A potted current transformer for indoor panels needs the closing half of its V-0 case, 10,000 a year. Sizes run from the window axis at this half's outer face: z inwards, y up, x right seen from the open side.

- Joint at z 27.85: 114 mm square, corners R6, window 38. The rims stay 0.3 apart.
- The opposite rim has a rebate 3 deep, open towards the resin. It leaves 1.1 mm of wall beside the outline and beside the window.
- Four pegs arrive at (±50.5, ±32), 4.05 thick at the joint and 3.9 at their tips, at z 20.
- Two 14 mm tubes cross at (±45, −44).
- A 9 mm square terminal, pushed out from inside at x 43.5, z 14, carries 2 N m. Its 14 mm flange stops at y 52.7.
- The coil, 105.4 × 46.8 bore × 47.8 long, must sit centred at z 28 while resin enters through notches at x ±26, 14 wide and 6 deep.
- One side movement in the tool.

The joint has to hold liquid resin first and the case together afterwards. A lip 1.2 mm thick at its foot therefore runs round the outer rim and the window tube. It stands 3.3 mm high, so it bottoms in the 3 mm rebate with the 0.3 mm seam still open, and 0.2 mm beside it is left for epoxy.

The pegs enter sockets that run down to the floor. They are 4.2 mm wide at the rim and 3.8 mm at the floor, which leaves about 0.1 mm a side. Their ribs join the side walls, which close them.

The shell is injection moulded in PBT-GF30 V0, with 2.5 mm walls and 1° of draft. One slide makes the terminal's hole, 8.96 mm square, in a wall thickened to 4 mm for the screw's torque.

Guides on the window tube leave the coil about 1 mm a side, and ribs on the floor leave it 0.5 mm. Holes of 14.1 mm with a chamfer inside let the tubes enter.

The part in CadQuery (millimetres):

```python
"""Rear shell."""

from math import radians, tan
import cadquery as cq

SIZE = 114  # width and height, at the seam
DEPTH = 56
CORNER = 6
EDGE = 1.5  # round the faces
SEAM = 0.3  # the line that stays between the rims when the lip has bottomed
WINDOW = 38  # clear bore, for one primary cable
WINDOW_EDGE = 1
HOLE_PITCH, HOLE_DROP = 90, 44  # apart; below the window's axis
BUSH = 14
BUSH_PLAY, CHAMFER = 0.05, 0.7  # in its holes; lead-in there and on the pegs
PEG_X, PEG_Y = 50.5, 32
DRAFT, FINE_DRAFT, LIP_DRAFT = 1, 0.5, 3  # walls; ribs, pins and cups; the stepped rim
WALL, ROOT, RIB = 2.5, 0.7, 1.5  # wall, its inside radius, ribs
LIP = 1.2
LIP_HEIGHT = 3
PEG = 4.5
SOCKET = 3.8
SPACERS, SPACER_LENGTH, SPACER_PLAY = 6, 16, 0.5  # ribs across the turns keep the coil off the floors until the resin has set
GUIDE, GUIDE_DRAFT, GUIDE_PLAY = 2, 4, 0.5  # round tapered ribs centre it on the window tube: radius, taper, play at their feet
POUR_X, POUR_WIDTH, POUR_DEPTH, POUR_DRAFT = 26, 14, 6, 10  # notches to pour and to vent, under the rating label
GATE, GATE_DEPTH = 6, 1.8  # in the full wall under one notch, where the label hides its stub
POST, POST_CORNER = 9, 0.4  # square
POST_X, POST_PITCH = 43.5, 28
SEAT_DEPTH, POST_GRIP = 4.3, 0.04  # the top wall is so thick where the square is pressed through it, and the hole so much smaller
FLANGE = 14
CORE_BORE, CORE_OUTSIDE, CORE_WIDTH = 57, 96, 38  # 7 cm2 of steel, 0.1 T at 2.5 VA and 60 Hz
CUP = 1.5
BED = 0.7
LAYER = 2.2  # the enamelled wire, and 0.85 for its bow along the flats
WRAP, WRAP_PILE = 0.5, 0.2  # tape on the faces; its laps pile up so much more in the bore, and less outside
HALF = DEPTH / 2
RIM = HALF - SEAM / 2
SEAT = SIZE / 2 - SEAT_DEPTH  # above the window's axis
POST_Z = HALF - POST_PITCH / 2  # from a shell's face
CORE_MEAN = (CORE_OUTSIDE + CORE_BORE) / 4
COIL = BED + CUP + LAYER + WRAP  # over the core
SIDES = (-1, 1)
HOLES = [(side * HOLE_PITCH / 2, -HOLE_DROP) for side in SIDES]


def lean(height, draft=DRAFT):
    return height * tan(radians(draft))


def tapered(diameter, height, draft=DRAFT):
    """A drafted round that stands on z = 0 and has this diameter at its top."""
    return cq.Workplane(obj=cq.Solid.makeCone(diameter / 2 + lean(height, draft), diameter / 2, height))


def rounded_square(inset):
    """The shell's outline at the seam, this far in from the outside."""
    width = SIZE - 2 * inset
    return cq.Sketch().rect(width, width).vertices().fillet(CORNER - inset)


def rim_plane():
    return cq.Workplane("XY", origin=(0, 0, RIM))


def floor_plane():
    return cq.Workplane("XY", origin=(0, 0, WALL))


def rim_lip(near, far, height):
    """A lip on the wall's rim and one on the window tube's, between two distances from the outside."""
    wall = (
        rim_plane().placeSketch(rounded_square(near)).extrude(height, taper=LIP_DRAFT)
        .cut(rim_plane().placeSketch(rounded_square(far)).extrude(height, taper=-LIP_DRAFT))
    )
    tube = (
        rim_plane().circle(WINDOW / 2 + far).extrude(height, taper=LIP_DRAFT)
        .cut(rim_plane().circle(WINDOW / 2 + near).extrude(height, taper=-LIP_DRAFT))
    )
    return wall, tube


def shell_room():
    """The hollow of the shell, less all that stands in it."""
    height = RIM - WALL
    room = (
        rim_plane().placeSketch(rounded_square(WALL)).extrude(-height, taper=DRAFT)
        .cut(tapered(WINDOW + 2 * WALL, RIM))
        .faces("<Z").edges().fillet(ROOT)
    )
    guides = (
        floor_plane()
        .polarArray(CORE_BORE / 2 - COIL - WRAP_PILE - GUIDE_PLAY - GUIDE, 30, 360, SPACERS)
        .circle(GUIDE)
        .extrude(height, taper=GUIDE_DRAFT)
    )
    spacers = (
        floor_plane()
        .polarArray(CORE_MEAN, 30, 360, SPACERS)
        .rect(RIB, SPACER_LENGTH)
        .extrude(HALF - WALL - CORE_WIDTH / 2 - COIL - SPACER_PLAY, taper=DRAFT)
    )
    # pad over the terminal's flange
    pad = (
        floor_plane()
        .center(POST_X, SEAT - lean(POST_Z - FLANGE / 2 - WALL, FINE_DRAFT) + FLANGE / 2)
        .rect(FLANGE, FLANGE)
        .extrude(POST_Z + FLANGE / 2 - WALL, taper=FINE_DRAFT)
    )

    # sockets for the pegs, closed by the side walls
    def slots(width, taper):
        return (
            floor_plane()
            .rarray(SIZE, 2 * PEG_Y, 2, 2)
            .slot2D(SIZE - 2 * PEG_X + width, width)
            .extrude(height, taper=taper)
        )

    sockets = slots(PEG + 2 * RIB, FINE_DRAFT).cut(slots(SOCKET, -FINE_DRAFT))
    return room.cut(guides).cut(spacers).cut(pad).cut(sockets)


def terminal_seat():
    """The square hole through the shell's top wall."""
    width = POST - POST_GRIP
    return (
        cq.Workplane("XY")
        .box(width, RIB + SEAT_DEPTH, width, centered=(True, False, True))
        .edges("|Y").fillet(POST_CORNER)
        .translate((POST_X, SEAT - RIB, POST_Z))
    )


def pour_notch(top=SIZE / 2, height=2 * POUR_DEPTH):
    """A notch in the rim of the shell's top wall."""
    low, high = POUR_WIDTH / 2, POUR_WIDTH / 2 + lean(height, POUR_DRAFT)
    z = HALF - POUR_DEPTH
    return (
        cq.Workplane("XZ", origin=(0, top, 0))
        .polyline([
            (POUR_X - low, z),
            (POUR_X + low, z),
            (POUR_X + high, z + height),
            (POUR_X - high, z + height),
        ])
        .close()
        .extrude(top - SEAT)
    )


def shell_base():
    """The face lies on z = 0, the top is +y, and the terminal is on the +x side."""
    shell = (
        rim_plane().placeSketch(rounded_square(0)).extrude(-RIM, taper=DRAFT)
        .faces("<Z").edges().fillet(EDGE)
        .cut(tapered(WINDOW, RIM))
    )
    shell = (
        shell.faces("<Z").edges(cq.selectors.NearestToPointSelector((0, 0, 0))).fillet(WINDOW_EDGE)
        .cut(shell_room())
    )
    shell = (
        shell.copyWorkplane(floor_plane())
        .pushPoints(HOLES)
        .cskHole(BUSH + 2 * BUSH_PLAY, BUSH + 2 * CHAMFER, 90, 2 * WALL)
        .cut(terminal_seat())
    )
    # the gate's stub, trimmed level with the seam
    stub = (
        cq.Workplane("XY")
        .box(GATE, SEAM, GATE_DEPTH, centered=(True, False, False))
        .translate((-POUR_X, SIZE / 2 - SEAM, HALF - POUR_DEPTH - GATE_DEPTH))
    )
    return shell.union(stub)


def make_rear_shell():
    wall_lip, tube_lip = rim_lip(WALL - LIP, WALL, SEAM + LIP_HEIGHT)  # its end meets the rebate's floor all round
    notch = pour_notch()
    return shell_base().union(wall_lip).union(tube_lip).cut(notch).cut(notch.mirror("YZ"))


result = make_rear_shell()
```
